- Passes a servo's torque from a hinge shaft into the thin skins of a drone's aileron, and locates the aileron along the hinge.
- Datum: the aileron's inboard end, on the hinge line.
- Shaft: 6 mm, along the hinge, with 2 mm spring pins, 16 mm long, through it at 6 and 18 mm.
- Skins: inside, a nose of 7.1 mm radius round the hinge, tapering to an edge 52 mm behind it. They narrow slightly outboard. They are 1 mm thick, with 2.5 mm holes over the pins' ends and a notch 9 mm wide in the nose for the hinge bracket's stem.
- A fixed hinge bracket has an eye 9.4 mm in diameter and 6 mm wide, centred at 27.5 mm. Its stem comes from ahead.
- Travel: 20° each way. Peak torque: 1 N m.
- The plastic aileron grows on a carbon-sparred wing, so it must be held endwise here only.
- -20 to 70 °C, rain.
- 60 a year.

The skins are too thin to take a pin's force, so a solid block spreads the torque over a glued area. It fills the aileron's section for 35 mm and ends about 39 mm behind the hinge, before the section gets too thin. Sintered PA12 gives this tapered shape without a tool and is tough round the pins.

Two pins share 1 N m. Each acts about 5 mm from the axis on both sides, so it presses with 50 N on some 8 mm² of nylon, or 6 MPa. The bore is 6.1 mm, so the shaft slides in dry. Sintering alone doesn't hold a tenth of a millimetre, so the bore is reamed to that size, and the pins' holes are drilled through at 2 mm.

A slot 7 mm wide, open to the front, takes the bracket's eye with 0.5 mm of play on each side. The block's 24 mm body and a 4 mm outer cheek hold the aileron endwise. The slot is open above and below, which leaves the stem free at 20° of travel.

CAD program (CadQuery, mm):

```python
"""Aileron root. Pinned to the hinge shaft, and long enough to hand the servo's whole torque on to the skins; its fork takes the first bracket's eye."""

import math
import cadquery as cq

BOND = 0.09  # half a bond line: each half stops this far short of its parting
GLUE = 0.15  # bond line between a skin and what it lies on
SKIN = 0.5
FLAP_SKIN = 1
WING_FOIL = (0.14, 0.02)  # NACA 2414: thickness, camber
ROOT_CHORD, TIP_CHORD = 290, 160
JOINT_X = 1260
TIP_X = 3528
AILERON_AT, AILERON_X = 0.77, 2372  # hinge in parts of the chord, inboard end
HINGE_SEAT = 6.1
PIN_D = 2
ROOT_PINS = (6, 18)
FLAP_ROOT = 24  # the block through which a shaft turns its flap
FORK_CHEEK, FORK_PLAY = 4, 0.5  # that block forks round the first bracket: its outer cheek, and the play on each side and behind the eye
EYE_D = 9.4
EYE_W = 6
FORK_W = EYE_W + 2 * FORK_PLAY
ROOT_LENGTH = FLAP_ROOT + FORK_W + FORK_CHEEK
FAR = 5000


def between(a, b, t):
    return a + (b - a) * t


def ordinate(s, chord, foil, side):
    """Height of a NACA four-digit section at the part s of its chord, with room for two skins at the trailing edge."""
    thick, camber = foil
    half = 5 * thick * (0.2969 * math.sqrt(s) - 0.126 * s - 0.3516 * s ** 2 + 0.2843 * s ** 3 - 0.1036 * s ** 4)
    mean = camber * (1 - ((s - 0.4) / (0.4 if s < 0.4 else 0.6)) ** 2)
    return chord * (mean + side * half) + side * (BOND + (SKIN + 0.1) * s)


def wing(x):
    """Chord of the wing at x."""
    return between(ROOT_CHORD, TIP_CHORD, max(x - JOINT_X, 0) / (TIP_X - JOINT_X))


def wing_point(x, part):
    """The point on the wing's mean line at that part of the chord."""
    chord = wing(x)
    return cq.Vector(x, part * chord, (ordinate(part, chord, WING_FOIL, 1) + ordinate(part, chord, WING_FOIL, -1)) / 2)


HINGE = (wing_point(AILERON_X + 100, AILERON_AT) - wing_point(AILERON_X, AILERON_AT)).normalized()  # along the hinge line


def flap_side(u, side, inset=0.0):
    """The aileron's half section at u: the arc of its nose, and its trailing edge."""
    chord = wing(AILERON_X + u * HINGE.x)
    r = (ordinate(AILERON_AT, chord, WING_FOIL, 1) - ordinate(AILERON_AT, chord, WING_FOIL, -1)) / 2 - BOND
    length, land = (1 - AILERON_AT) * chord, FLAP_SKIN + 0.1
    tangent = math.atan2(land, length) + math.acos(r / math.hypot(length, land))
    nose = [(-(r - inset) * math.cos(a), side * (BOND + (r - inset) * math.sin(a))) for a in (0, (math.pi - tangent) / 2, math.pi - tangent)]
    return nose, (length, side * (BOND + land - inset / math.sin(tangent)))


def flap_section(u):
    """What fills the aileron's skins at u, up to where they close in."""
    halves = []
    for side in (1, -1):
        nose, edge = flap_side(u, side, FLAP_SKIN + GLUE)
        halves.append((nose, tuple(between(a, b, 0.75) for a, b in zip(nose[-1], edge))))
    (top, top_end), (bottom, bottom_end) = halves
    return (
        cq.Workplane("YZ", origin=(u, 0, 0))
        .moveTo(*top[0])
        .threePointArc(top[1], top[2])
        .lineTo(*top_end)
        .lineTo(*bottom_end)
        .lineTo(*bottom[2])
        .threePointArc(bottom[1], bottom[0])
        .close()
        .val()
    )


block = cq.Workplane(obj=cq.Solid.makeLoft([flap_section(u) for u in (0, ROOT_LENGTH)], True))
fork = cq.Workplane("XY", origin=(FLAP_ROOT, EYE_D / 2 + FORK_PLAY - FAR, 0)).box(FORK_W, FAR, FAR, centered=(False, False, True))
shaft = cq.Workplane("YZ").circle(HINGE_SEAT / 2).extrude(ROOT_LENGTH)
pins = cq.Workplane("XY").pushPoints([(u, 0) for u in ROOT_PINS]).circle(PIN_D / 2).extrude(HINGE_SEAT * 2, both=True)

result = block.cut(fork).cut(shaft).cut(pins)
```
